- Visible gold-coloured cover of a coffee press lid, fixed for life to a black plastic liner.
- Heights from the glass rim, radii from the lid axis.
- Liner outside: radius 47.1 mm at its shoulder (z = 7.8), 47.8 mm at its foot (z = 1.1), crown at z = 8.9. Below z = 1.1 it steps in to radius 46.4 mm.
- The glass rim is at z = 0, out to radius 46.5 mm. Only the liner may touch it.
- A rod guide drops through the centre: 9 mm shank, barbs 10.4 mm across, and a 15.2 mm collar that rests on top.
- Pushes of 40 N on the collar pass through to the liner.
- Steam below, fingers above, washing by hand.
- The maker has no vacuum coating. Yearly need: 100,000.

The liner carries the load, so the cap can be a thin skin: 0.5 mm stainless 304, blanked, drawn shallow and pierced. It is then polished, brass plated and lacquered, which gives the gold colour without a vacuum plant.

The shoulder has a 1.5 mm outside radius, so the inside is 1 mm, twice the sheet thickness. The side flares from radius 47.6 to 48.4 mm and follows the liner.

The rim leaves the press straight. Once the liner is in, it is rolled inward to radius 46.6 mm, which puts more than 1 mm of metal under the flange. No screws or glue are needed. The rolled edge ends 0.6 mm above the glass rim, so metal never rests on glass.

The centre hole is 10.5 mm. It passes the guide's barbs and is hidden under the collar, which covers 2.35 mm all round.

The model, in FreeCAD:

```python
"""Lid cap."""

import math

import FreeCAD as App
import Part
from FreeCAD import Vector

CAP_R, CAP_FOOT_R, CAP_FOOT, CAP_H, CAP_CROWN, CAP_EDGE = 47.6, 48.4, 0.6, 8.3, 1.1, 1.5
CAP_T, CAP_LIP_R, CAP_CURL, CAP_HOLE = 0.5, 46.6, 1.1, 10.5  # the rim is rolled in under the liner
COLLAR_Z = CAP_H + CAP_CROWN


def polar(centre, radius, angle):
    """The point so far from the centre, at an angle from the x axis."""
    return centre + Vector(radius * math.cos(angle), 0, radius * math.sin(angle))


def cap_body(inset):
    """The lid, solid, so far inside the cap's outer face."""
    slope = (CAP_FOOT_R - CAP_R) / (CAP_H - CAP_FOOT)
    edge, foot = (Vector(CAP_R - inset + slope * (CAP_H - z), 0, z) for z in (CAP_H - inset, CAP_FOOT + inset))
    top = COLLAR_Z - inset
    edge_r, curl_r = CAP_EDGE - inset, CAP_CURL - inset
    up, out, down = math.pi / 2, math.atan(slope), -math.pi / 2  # out is square to the rim

    # the crown is level at the axis, so its centre lies on the axis
    rise = top - edge.z
    crown_r = (edge.x**2 + rise**2) / (2 * rise)
    crown = Vector(0, 0, top - crown_r)

    # the rounded edge touches the crown and the rim
    reach = edge.x * math.cos(out) + (edge.z - crown.z) * math.sin(out)
    turn = out + math.acos((reach - edge_r) / (crown_r - edge_r))
    edge_c = polar(crown, crown_r - edge_r, turn)

    # the curl touches the rim and the foot
    curl_c = Vector(foot.x - slope * curl_r - curl_r / math.cos(out), 0, foot.z + curl_r)

    p1 = Vector(0, 0, top)
    p2 = polar(crown, crown_r, turn)
    p3 = polar(edge_c, edge_r, out)
    p4 = polar(curl_c, curl_r, out)
    p5 = Vector(curl_c.x, 0, foot.z)
    p6 = Vector(0, 0, foot.z)
    profile = Part.Wire([
        Part.Arc(p1, polar(crown, crown_r, (up + turn) / 2), p2).toShape(),
        Part.Arc(p2, polar(edge_c, edge_r, (turn + out) / 2), p3).toShape(),
        Part.LineSegment(p3, p4).toShape(),
        Part.Arc(p4, polar(curl_c, curl_r, (out + down) / 2), p5).toShape(),
        Part.LineSegment(p5, p6).toShape(),
        Part.LineSegment(p6, p1).toShape(),
    ])
    return Part.Face(profile).revolve(Vector(0, 0, 0), Vector(0, 0, 1), 360)


cap = (
    cap_body(0)
    .cut(cap_body(CAP_T))
    .cut(Part.makeCylinder(CAP_LIP_R, CAP_H / 2))
    .cut(Part.makeCylinder(CAP_HOLE / 2, 2 * COLLAR_Z))
)

result = cap
Part.show(result)
```
